- Turns a servo's steering horn and its angle sensor. Datum: underside of the output gear, z 0, on the axis; mm.
- Driven 12:30 by a pinion of module 0.2, 25°, shift 0.5, tip 2.96, at 4.35 centres, z −0.2 to 3.0.
- Upper bush: bore 4.0, z 3.1 to 4.45. Gear room: 7.1 across.
- Horn: 28-tooth, 3.9 spline, z 4.75 to 7.75, held by an M1.6 screw.
- A free-running gear, bore 1.75 with a 0.2 chamfer at its top, sits at z −2.4 to 0, its lowest 0.3 over the neck of the lower bush. That bush, same bore, runs from z −2.1 to −4.65.
- Sensor rotor: D bore 1.3, flat 0.4 from the axis, z −6.45 to −5.05; no lost motion.
- Stop pin: 0.8 × 3, pressed in at radius 2.78, opposite the flat, standing 0.65 above the gear.
- Load: 0.54 N m at stall, 199 N on the teeth, 54 N sideways at the horn; 169 rpm, 100° each way.
- Yearly need: 5,000.

Gear, spline and sensor drive are one piece, so no joint between them can add play. The piece is moulded in 16MnCr5, case hardened for the tooth load, and nickel plated where it shows. The thread and the stop pin's boss stay soft.

The two running rounds are ground after hardening: the journal to 3.985 mm and the spindle to 1.74 mm. A 0.2 mm root radius joins spindle and gear, and fits the free gear's chamfer.

At the spline's 3.5 mm root, round the M1.6 thread, 0.54 N m gives about 67 MPa of shear. That leaves plenty in hand.

The stop pin's seat would run out into the tooth gaps, whose roots lie 2.83 mm from the axis. A 1.4 mm boss fills the gaps there, on the side that never meets the pinion.

The D at the tip measures 1.32 mm against the rotor's 1.3 mm bore. It grips, so the sensor follows without slack.

CAD program (CadQuery, mm):

```python
"""Output shaft. Spline, journal, output gear and spindle in one piece, at finished size.

The output gear's underside, z 0 in the brief, is at z = 16.85 here. Stock is what the ground rounds carry before grinding, and is 0 here.
"""

import math
import cadquery as cq

UPPER_SEAM = 13.8
TOWER_TOP = 21.6
TIP_CLEARANCE, ROOT_ROUND, FULL_ROUND = 0.2, 0.3, 0.5  # in modules; the second wheel's wide gaps take the full round


class Mesh:
    def __init__(self, module, pressure, pinion, wheel, shift, pinion_d, wheel_d, face, backlash, wheel_round=ROOT_ROUND):
        self.module, self.pressure = module, pressure
        self.pinion, self.wheel, self.shift = pinion, wheel, shift
        self.pinion_d, self.wheel_d = pinion_d, wheel_d
        self.face, self.backlash, self.wheel_round = face, backlash, wheel_round


MESHES = [
    Mesh(0.12, 20, 9, 34, 0.62, 1.42, 4.2, 0.4, 0.03),  # motor pinion to first gear
    Mesh(0.12, 20, 10, 51, 0.55, 1.54, 6.22, 0.45, 0.025, FULL_ROUND),  # first gear to second
    Mesh(0.15, 25, 13, 44, 0.55, 2.38, 6.91, 0.7, 0.02),  # second gear to third
    Mesh(0.18, 25, 16, 32, 0.4, 3.38, 5.99, 1.3, 0.015),  # third gear to fourth
    Mesh(0.2, 25, 12, 30, 0.5, 2.96, 6.52, 3.0, 0.01),  # fourth gear to output
]
WHEEL_GAP = 0.2
CLOSE_PLAY = 0.01
MAIN_PIN_REACH = 4.35
PIN_GRIP = 0.01
PIN_END = 0.05
PIN_FOOT_ROOM = 0.2  # the stop pin is pressed to its height, and this room under it takes up the spread in its length
CENTRES = [mesh.module * (mesh.pinion + mesh.wheel) / 2 for mesh in MESHES[:2]] + [MAIN_PIN_REACH] * 3
LEVELS = [UPPER_SEAM + sum(mesh.face + WHEEL_GAP for mesh in MESHES[1:k]) for k in range(1, len(MESHES))]
WHEEL_FOOT = [LEVELS[1], *LEVELS]
WHEEL_TOP = [foot + mesh.face for foot, mesh in zip(WHEEL_FOOT, MESHES)]
SPLINE_D, SPLINE_ROOT_D, SPLINE_TEETH, SPLINE_CHAMFER = 3.9, 3.5, 28, 0.2  # 28T 3.9 mm servo horn spline
SPLINE_LAND = 0.08
SHAFT_TIP = 24.6
HORN_SCREW_D, HORN_SCREW_PITCH, HORN_SCREW_CHAMFER = 1.6, 0.35, 0.1  # M1.6 horn screw
HORN_TAP_DEPTH = 3.2
HORN_DRILL_DEPTH = 4.3
JOURNAL_D = 3.985
SPINDLE_BORE, SPINDLE_ROOT_R, SPINDLE_FOOT = 1.75, 0.2, 12.1  # one diameter through third gear and bush
SPINDLE_D = SPINDLE_BORE - CLOSE_PLAY
SPINDLE_TIP, SPINDLE_FLAT = 10.4, 0.4  # the flat, this far from the axis, drives the potentiometer
POT_BORE, POT_GRIP = 1.3, 0.02  # the rotor's D grips the spindle's tip, so the sensor has no lost motion
STOP_R, STOP_PIN_D, STOP_PIN_L, STOP_PIN_OUT, STOP_BOSS_D = 2.78, 0.8, 3.0, 0.65, 1.4
STOP_SEAT_D, STOP_SEAT_DEPTH = STOP_PIN_D * (1 - PIN_GRIP), STOP_PIN_L - STOP_PIN_OUT + PIN_FOOT_ROOM  # reamed; the pin is pressed in after grinding
STOP_AT = (-STOP_R, 0.0)
LEAD_IN = 0.2
DRILL_POINT = 140


def level(z):
    return cq.Workplane("XY", origin=(0, 0, z))


def point_length(d):
    """How far a drill's point reaches beyond its full diameter."""
    return d / 2 / math.tan(math.radians(DRILL_POINT / 2))


def d_outline(plane, d, flat):
    """A round with a flat toward +X, this far from its centre."""
    half = math.sqrt((d / 2) ** 2 - flat**2)
    return plane.moveTo(flat, -half).lineTo(flat, half).threePointArc((-d / 2, 0), (flat, -half)).close()


def involute(angle):
    return math.tan(angle) - angle


def teeth(plane, mesh, count, shift, tip_r, root_r, root_round=ROOT_ROUND):
    """The outline of an involute spur gear with round roots and a tooth on +X."""
    pressure, pitch_r = math.radians(mesh.pressure), mesh.module * count / 2
    base_r = pitch_r * math.cos(pressure)
    thickness = mesh.module * (math.pi / 2 + 2 * shift * math.tan(pressure)) - mesh.backlash / 2

    def flank(r, tooth, side):
        half = thickness / (2 * pitch_r) + involute(pressure) - involute(math.acos(min(1, base_r / r)))
        angle = 2 * math.pi * tooth / count + side * half
        return (r * math.cos(angle), r * math.sin(angle))

    start_r = max(base_r, root_r + root_round * mesh.module)
    radii = [start_r + (tip_r - start_r) * share for share in (0, 0.1, 0.3, 0.6, 1)]
    outline = plane.moveTo(*flank(start_r, 0, -1))
    for k in range(count):
        outline = (
            outline.spline([flank(r, k, -1) for r in radii[1:]], includeCurrent=True)
            .lineTo(*flank(tip_r, k, 1))
            .spline([flank(r, k, 1) for r in radii[-2::-1]], includeCurrent=True)
            .threePointArc(flank(root_r, k + 0.5, 0), flank(start_r, k + 1, -1))
        )
    return outline.close()


def wheel_teeth(k):
    """The wheel's shift takes up what the pinion's leaves of the centre distance."""
    mesh = MESHES[k]
    pressure, mean_count = math.radians(mesh.pressure), (mesh.pinion + mesh.wheel) / 2
    working = math.acos(mesh.module * mean_count * math.cos(pressure) / CENTRES[k])
    shift = (involute(working) - involute(pressure)) * mean_count / math.tan(pressure) - mesh.shift
    root_r = CENTRES[k] - mesh.pinion_d / 2 - TIP_CLEARANCE * mesh.module
    return teeth(level(WHEEL_FOOT[k]), mesh, mesh.wheel, shift, mesh.wheel_d / 2, root_r, mesh.wheel_round)


def spline_points():
    points = []
    for k in range(SPLINE_TEETH):
        for middle, d in ((k, SPLINE_D), (k + 0.5, SPLINE_ROOT_D)):
            for side in (-1, 1):
                angle = 2 * math.pi * middle / SPLINE_TEETH + side * SPLINE_LAND / d
                points.append((d / 2 * math.cos(angle), d / 2 * math.sin(angle)))
    return points


stock = 0.0

shaft = level(TOWER_TOP).polyline(spline_points()).close().extrude(SHAFT_TIP - TOWER_TOP)
spline_chamfer = (
    cq.Workplane("XZ")
    .moveTo(SPLINE_D / 2, SHAFT_TIP)
    .polygon(4, 2 * math.sqrt(2) * SPLINE_CHAMFER)
    .revolve(360, (0, 0), (0, 1))
)
shaft = shaft.cut(spline_chamfer)

# Plain journal up to the tower's face, and the output gear with the stop pin's boss in its idle side
journal = level(WHEEL_TOP[4]).circle(JOURNAL_D / 2 + stock).extrude(TOWER_TOP - WHEEL_TOP[4])
gear = wheel_teeth(4).extrude(MESHES[4].face)
boss = level(WHEEL_FOOT[4]).moveTo(*STOP_AT).circle(STOP_BOSS_D / 2).extrude(MESHES[4].face)
shaft = shaft.union(journal).union(gear.union(boss))

# A moulded dimple starts the drill, and its rim stays as the lead-in of the stop pin's seat
stop_seat = (
    cq.Workplane("XZ", origin=(*STOP_AT, WHEEL_TOP[4]))
    .polyline([
        (0, 0),
        (STOP_SEAT_D / 2 + PIN_END, 0),
        (STOP_SEAT_D / 2, -PIN_END),
        (STOP_SEAT_D / 2, -STOP_SEAT_DEPTH),
        (0, -STOP_SEAT_DEPTH - point_length(STOP_SEAT_D)),
    ])
    .close()
    .revolve(360, (0, 0), (0, 1))
)
shaft = shaft.cut(stop_seat)

# Spindle, rounded into the gear, and its tip for the potentiometer
spindle = level(SPINDLE_FOOT).circle(SPINDLE_D / 2 + stock).extrude(WHEEL_FOOT[4] - SPINDLE_FOOT)
spindle_root = cq.selectors.BoxSelector(
    (-SPINDLE_D, -SPINDLE_D, WHEEL_FOOT[4] - 0.05),
    (SPINDLE_D, SPINDLE_D, WHEEL_FOOT[4] + 0.05),
    boundingbox=True,
)
shaft = shaft.union(spindle).edges(spindle_root).fillet(SPINDLE_ROOT_R)
shaft = shaft.faces("<Z").edges().chamfer(LEAD_IN)
tip = d_outline(level(SPINDLE_TIP), POT_BORE + POT_GRIP + 2 * stock, SPINDLE_FLAT).extrude(SPINDLE_FOOT - SPINDLE_TIP)
shaft = shaft.union(tip).faces("<Z").edges().chamfer(LEAD_IN)

HORN_DRILL_D = HORN_SCREW_D - HORN_SCREW_PITCH
horn_hole = (
    cq.Workplane("XZ", origin=(0, 0, SHAFT_TIP))
    .polyline([
        (0, 0),
        (HORN_SCREW_D / 2 + HORN_SCREW_CHAMFER, 0),
        (HORN_SCREW_D / 2, -HORN_SCREW_CHAMFER),
        (HORN_SCREW_D / 2, -HORN_TAP_DEPTH),
        (HORN_DRILL_D / 2, -HORN_TAP_DEPTH),
        (HORN_DRILL_D / 2, -HORN_DRILL_DEPTH),
        (0, -HORN_DRILL_DEPTH - point_length(HORN_DRILL_D)),
    ])
    .close()
    .revolve(360, (0, 0), (0, 1))
)
result = shaft.cut(horn_hole)
```
